Where a tail panel meets the 50 mm tube that supports it, a fairing must close the gap smoothly; an unmanned aircraft has two, so 80 are made a year, and they live in sun and rain. The panel's end face lies 45 mm from the tube's axis and parallel to it, with a symmetrical section of 243 mm chord and 31 mm thickness. Measured forward from the trailing edge on the section's mid-plane, a 14 mm spar crosses the gap at 184 mm and takes all the panel's load, servo leads pass in a bush of 10.8 mm diameter at 165 mm, and a 2 mm hinge wire, which must slide out freely, passes at 58 mm.

Since the spar takes the load, this piece only has to hold its shape outdoors. I print it in ASA, which stands sunlight, and paint it. A wing section at one end and a round saddle at the other would need a costly mould, which 80 pieces a year do not justify.

The outside carries the panel's section straight on to the tube. The saddle has a radius of 25.1 mm, which leaves a glue line. The flat joint face is the printing base, so the visible surfaces rise upright.

Three pockets run right through and leave walls of 1.6 mm. The middle stays solid round the spar's 14.2 mm hole and the leads' 11 mm hole, where the glue needs area. The thin tail also stays solid and carries a 3 mm hole for the hinge wire, wide enough for it to draw out without rubbing.

The model, in FreeCAD:

```python
"""Tail root. Fairs a tail panel into its tube; the spar, not the fairing, carries the panel."""

import math
import FreeCAD as App
import Part
from FreeCAD import Vector

BOND = 0.1
PLAY = 0.2
WAY_D = 11
TAIL_FLANK = ((0.03, 0.038, 24), (0.2, 4.2))
EDGE = 1  # half the trailing edge's thickness
WIRE_D = 2
BOOM_D = 50
TAIL_Y = (-1022, -45)
TAIL_CHORD = (188, 243)
TAIL_EDGE = (-19, 0)
RUDDERVATOR_CHORD = 58
TAIL_SPAR_X = -184
TAIL_TUBE = (14, 1)
TAIL_LOOM_X = -165
ROOT_POCKETS = ((-238, -194), (-156, -116), (-114, -72))
ROOT_WALL = 1.6


def sin(degrees):
    return math.sin(math.radians(degrees))


def cos(degrees):
    return math.cos(math.radians(degrees))


def tan(degrees):
    return math.tan(math.radians(degrees))


def crossing(p, a, q, b):
    """Where the line from p along a meets the line from q along b, in XZ."""
    return p + a * ((q - p).cross(b).y / a.cross(b).y)


def curve(points):
    """A straight line through two points, or a conic from three."""
    if len(points) == 2:
        return Part.makeLine(*points)
    bezier = Part.BezierCurve()
    bezier.setPoles(points)
    return bezier.toShape()


def between(values, y):
    """The value at y, from those at the panel's two ends."""
    return values[0] + (values[1] - values[0]) * (y - TAIL_Y[0]) / (TAIL_Y[1] - TAIL_Y[0])


def arch(chord, inset=0.0, aft=0.0):
    """One side of a section, from the nose to aft ahead of the trailing edge (x = 0), as conics and a straight flank."""
    (s, h, slope), (start, flank) = TAIL_FLANK
    knots = [
        (-chord, 0, 90),
        (chord * (s - 1), chord * h, slope),
        (chord * (start - 1), EDGE + chord * (1 - start) * tan(flank), -flank),
    ]
    ways = [Vector(cos(angle), 0, sin(angle)) for _, _, angle in knots]
    points = [Vector(x + inset * way.z, 0, z - inset * way.x) for (x, z, _), way in zip(knots, ways)]
    spans = []
    for k in range(2):
        p, q = points[k], points[k + 1]
        spans.append([p, crossing(p, ways[k], q, ways[k + 1]), q])
    end = Vector(-aft, 0, EDGE + aft * tan(flank) - inset / cos(flank))
    return spans + [[points[-1], end]]


def section(y, inset=0.0, aft=0.0):
    """A closed section in the plane at y."""
    spans = arch(between(TAIL_CHORD, y), inset, aft)
    x = between(TAIL_EDGE, y)
    top = [[Vector(p.x + x, y, p.z) for p in span] for span in spans]
    bottom = [[Vector(p.x + x, y, -p.z) for p in span] for span in spans]
    outline = top + [[top[-1][-1], bottom[-1][-1]]] + [span[::-1] for span in bottom[::-1]]
    return Part.Face(Part.Wire([curve(span) for span in outline]))


def on_hinge(y):
    """Where the hinge's axis passes y, and the axis's direction."""
    flank = TAIL_FLANK[-1][1]
    wedge = 2 * flank
    # The radius of the control surface's nose, which touches both flanks
    height = (RUDDERVATOR_CHORD + 2 * EDGE / tan(wedge)) * tan(wedge / 2)
    # On the lower flank: edge along the trailing edge, normal upward
    edge = Vector(TAIL_EDGE[1] - TAIL_EDGE[0], TAIL_Y[1] - TAIL_Y[0], 0).normalize()
    normal = Vector(cos(flank), 0, sin(flank)).cross(edge).normalize()
    point = Vector(between(TAIL_EDGE, y), y, -EDGE) - edge.cross(normal) * RUDDERVATOR_CHORD + normal * height
    return point + edge * ((y - point.y) / edge.y), edge


y = TAIL_Y[1] + BOND
p = section(y).extrude(Vector(0, -y - 10, 0))

for fore, aft in ROOT_POCKETS:
    pocket = section(y, ROOT_WALL, -aft).extrude(Vector(0, -y, 0))
    p = p.cut(pocket.common(Part.makeBox(300, 100, 100, Vector(fore, y - 20, -50))))

p = p.cut(Part.makeCylinder(BOOM_D / 2 + BOND, 600, Vector(-300, 0, 0), Vector(1, 0, 0)))

for x, d in ((TAIL_SPAR_X, TAIL_TUBE[0] + PLAY), (TAIL_LOOM_X, WAY_D)):
    p = p.cut(Part.makeCylinder(d / 2, 80, Vector(x, y - 40, 0), Vector(0, 1, 0)))

point, axis = on_hinge(y)
p = p.cut(Part.makeCylinder((WIRE_D + 1) / 2, 80, point - axis * 40, axis))

result = p
Part.show(result)
```
